A camera looks sideways out of each flank of a robot lawn mower, through an opening that needs a clear pane.
- Opening, measured from the lens axis (rearward, up): corners at (−10, −7), (11, −5), (11, 8) and (−11.5, 4.5) mm, each rounded to 2 mm.
- The flank's wall is 2.5 mm thick there. The lens, 10 mm across, ends 0.5 mm behind the wall's inner face.
- The pane must not stand proud of the flank, where hands and hedges would catch it.
- It meets rain, hose jets, grass and twigs.
- The left and right openings are mirror images. 60,000 panes a year.

The pane is flat, so one shape turned over serves both sides. I have it milled from clear polycarbonate sheet, which holds the outline to about 0.05 mm. A steel-rule die can stray by 0.25 mm in sheet this thick, more than the 0.2 mm of play across the opening. The sheet must have a hard, UV-resistant coat on both faces, since either may look out: bare polycarbonate is soon scratched by grass and twigs, and yellows in the sun. Polycarbonate takes the knock of a twig without cracking, and a flat sheet doesn't distort the picture as a moulded lens might.

The outline follows the opening with 0.1 mm of room all round, which a bead of adhesive fills and seals. The corners keep a radius of about 2 mm, like the opening's.

The sheet is 1.5 mm thick. In the 2.5 mm wall that leaves 1 mm to share between the two faces, so the pane can sit just below the outside and still stay clear of the lens. There are no steps, holes or clips.

CAD program (CadQuery, mm):

```python
"""Side window.

y runs rearward and z up, from the mower's origin; the lens axis is at y = 153, z = 178.
x = 0 is the middle of the sheet's thickness.
"""

import cadquery as cq

SIDE_PANE = [(143.1, 171.1), (163.9, 173.1), (163.9, 185.9), (141.6, 182.4)]

window = (
    cq.Workplane("YZ")
    .polyline(SIDE_PANE)
    .close()
    .extrude(0.75, both=True)
    .edges("|X")
    .fillet(2)
)

result = window
```
